A prosthetic thumb swings on two pivots. This is the lower one, which also holds the drive's overload clutch together. One a hand, 100 a year.

Height z is from the top face of the lower bush, upwards. The bush has a 4 mm bore and reaches down to −4. The thumb's carrier has its underside at 7.65, with a 4 mm recess 1.2 deep. An M2.5 countersunk screw comes down through it. Under the carrier sits a worm wheel, 4 thick with a 4 mm bore. It must stay free to turn when the screw is tight. Below the wheel lies the clutch's spring stack, 2.85 high when fitted: rings of 5 to 5.2 mm bore and 10 outside, pressing with 155 N on two pins that slide through the wheel into dimples in the carrier. It needs a seat and a guide. Its top must stay clear of the wheel.

At worst the worm pushes the wheel sideways with 230 N at z 5.5, of which the lower bush takes 170 N. Grease, some sweat.

The sideways load bends the pivot most at the wheel: 170 N × 7.4 mm = 1,260 N mm. A 3.96 mm shank with an M2.5 thread in it has about 5.1 mm³ there, which gives 250 MPa. Tempered 420 bar yields at 600 MPa and resists sweat. The part is round throughout, so it is turned in two chuckings.

From below, a 3.96 mm journal 3.8 mm long runs in the bush. A collar 8 mm across and 0.4 thick lies on the bush's face and seats the spring stack. Above it the shank is 4.94 mm and guides the rings.

At z 3.5 it steps down to 3.96 mm, and the wheel rests on that shoulder. The stack ends at 3.25, so it stays 0.25 mm clear. From shoulder to carrier is 4.15 mm, so the tightened screw clamps shank to carrier and leaves the wheel 0.15 mm of play. The shank's end fills the recess and is centred by it.

The part in CadQuery (millimetres):

```python
"""Swing pivot. The carrier's lower journal; its collar bears the disc springs, and its shank guides them and carries the wheel on a shoulder."""

import cadquery as cq

THUMB_Z = 43.4
LEAD_IN, SMALL_LEAD_IN = 0.3, 0.15  # chamfer on pins, journals and the mouths of their bores; the small one where the wall is thin
HOUSE_BACK = 10.8
WHEEL_W = 4
WHEEL_PLAY = 0.15  # between the pivot's shoulder and the carrier, so that the pivot's screw never clamps the wheel
WHEEL_PIVOT_D = 4
PIVOT_COLLAR = (8, 0.4)
PIVOT_PILOT = 1.2
STACK_D = 5
PIVOT_BUSH = (5.5, 4, 9.5, 0.75)  # outside, length, flange, flange thickness
PLATFORM_T = 3.6
ADAPTER_TOP = 20.6
PLATFORM_TOP = ADAPTER_TOP + PLATFORM_T
PIVOT_Z = PLATFORM_TOP + PIVOT_BUSH[3]  # its thrust face
CARRIER_Z = THUMB_Z - HOUSE_BACK  # its underside
WHEEL_Z = CARRIER_Z - WHEEL_PLAY - WHEEL_W
COARSE_PITCH = {1.6: 0.35, 2: 0.4, 2.5: 0.45, 3: 0.5}


def turn(points):
    """Revolves a half section in (radius, z) about Z."""
    return cq.Workplane("XZ").polyline(points).close().revolve(360, (0, 0, 0), (0, 1, 0))


def tapped(top, m, thread):
    """A thread of that useful length, drilled three pitches deeper, with the drill's point."""
    pitch = COARSE_PITCH[m]
    r = round(20 * (m - pitch)) / 20 / 2
    depth = thread + 3 * pitch
    return turn([
        (0, top + 0.2), (m / 2, top + 0.2), (m / 2, top - thread), (r, top - thread),
        (r, top - depth), (0, top - depth - 0.6 * r)
    ])


PIVOT_R, STACK_R, JOURNAL_L, PIVOT_TOP = WHEEL_PIVOT_D / 2 - 0.02, STACK_D / 2 - 0.03, PIVOT_BUSH[1] - 0.2, CARRIER_Z + PIVOT_PILOT - PIVOT_Z
PIVOT_SHANK = [  # from the top down to the collar
    (PIVOT_R - SMALL_LEAD_IN, PIVOT_TOP), (PIVOT_R, PIVOT_TOP - SMALL_LEAD_IN), (PIVOT_R, WHEEL_Z - PIVOT_Z), (STACK_R, WHEEL_Z - PIVOT_Z),
    (STACK_R, PIVOT_COLLAR[1]), (PIVOT_COLLAR[0] / 2, PIVOT_COLLAR[1])
]

pivot = turn([
    (0, PIVOT_TOP), *PIVOT_SHANK, (PIVOT_COLLAR[0] / 2, 0), (PIVOT_R, 0),
    (PIVOT_R, LEAD_IN - JOURNAL_L), (PIVOT_R - LEAD_IN, -JOURNAL_L), (0, -JOURNAL_L)
]).cut(tapped(PIVOT_TOP, 2.5, 5))

result = pivot
```
